A street sweeper's roller throws litter upward and back into a hopper. This part guides the litter over the roller to the hopper's mouth.

Positions are ahead of or behind the roller's axis, and above the road.
- Roller: 340 mm across, 720 long, axis 170 up. It lifts up to 15° about a pivot 260 ahead, 330 up, and can sink 6° as it wears or over a hollow.
- Side plates: inner faces 740 apart.
- Hopper wall: front face 208 behind. Its mouth runs from 700 to 840 up.
- A rubber flap closes the front below. It swings forward about an axis 207 ahead, 118 up, stays within 20.5 mm behind that axis, and reaches 130 up. This part carries its two hinge ears.
- Keep clear of a deck edge 90 ahead, 510 to 518 up, and of a tube 130 to 160 behind, underside 885 up.
- Litter is wet sand, salt, cans and bottles at up to 10 m/s.
- 100 a year.

Wet salt and grit scour off any coating, so I use stainless 304. The part is one laser-cut sheet, 1.9 mm thick, with two bends across its 740 mm width. No seam crosses the litter's path.

The front stands upright 185 mm ahead of the roller's axis. That is 22 mm from the flap's axis, just clear of its sweep, and leaves 13 mm between sheet and bristles. A roller worn enough to sink the full 6° has 21 mm; a new one that sinks so far into a hollow brushes the sheet by 5 mm, and its bristles bend. The lower edge is 100 mm up, so the flap overlaps it by 30 mm.

At 262 mm the sheet leans back at 64° to the road. At deck height it then passes 27 mm behind the deck's edge.

At 878 mm it turns level and runs 90 mm back to the hopper wall. This roof lies 7 mm under the tube and about 36 mm above the mouth, so litter that flies high is turned into the opening. Both bends are open ones with a 2 mm inside radius, which a plain press brake makes.

CAD program (CadQuery, mm):

```python
"""Chute. y runs rearward, with the roller's axis at y = 1050; z runs up from the road."""

import math

import cadquery as cq

T2 = 1.9
BEND_R = {T2: 2}
BEAM = (40, 60, 3)
CROSS_YS = (215, 790, 1280, 1890)
CHUTE_X, CHUTE_LOW, WALL_Y = 370, 100, CROSS_YS[2] - BEAM[0] / 2
CHUTE = [(865, CHUTE_LOW), (865, 262), (1168, 878), (WALL_Y - T2, 878)]

# The other face of the sheet, T2 below and behind the first
low, knee, brow, end = CHUTE
slope = math.atan2(brow[1] - knee[1], brow[0] - knee[0])
inner_knee = (knee[0] + T2, knee[1] - T2 * math.tan((math.pi / 2 - slope) / 2))
inner_brow = (brow[0] + T2 * math.tan(slope / 2), brow[1] - T2)
other = [(low[0] + T2, low[1]), inner_knee, inner_brow, (end[0], end[1] - T2)]

chute = cq.Workplane("YZ").polyline(CHUTE + other[::-1]).close().extrude(CHUTE_X, both=True)

for (y, z), radius in (
    (knee, BEND_R[T2] + T2),
    (inner_knee, BEND_R[T2]),
    (brow, BEND_R[T2] + T2),
    (inner_brow, BEND_R[T2]),
):
    chute = chute.edges("|X").edges(cq.selectors.NearestToPointSelector((0, y, z))).fillet(radius)

result = chute
```
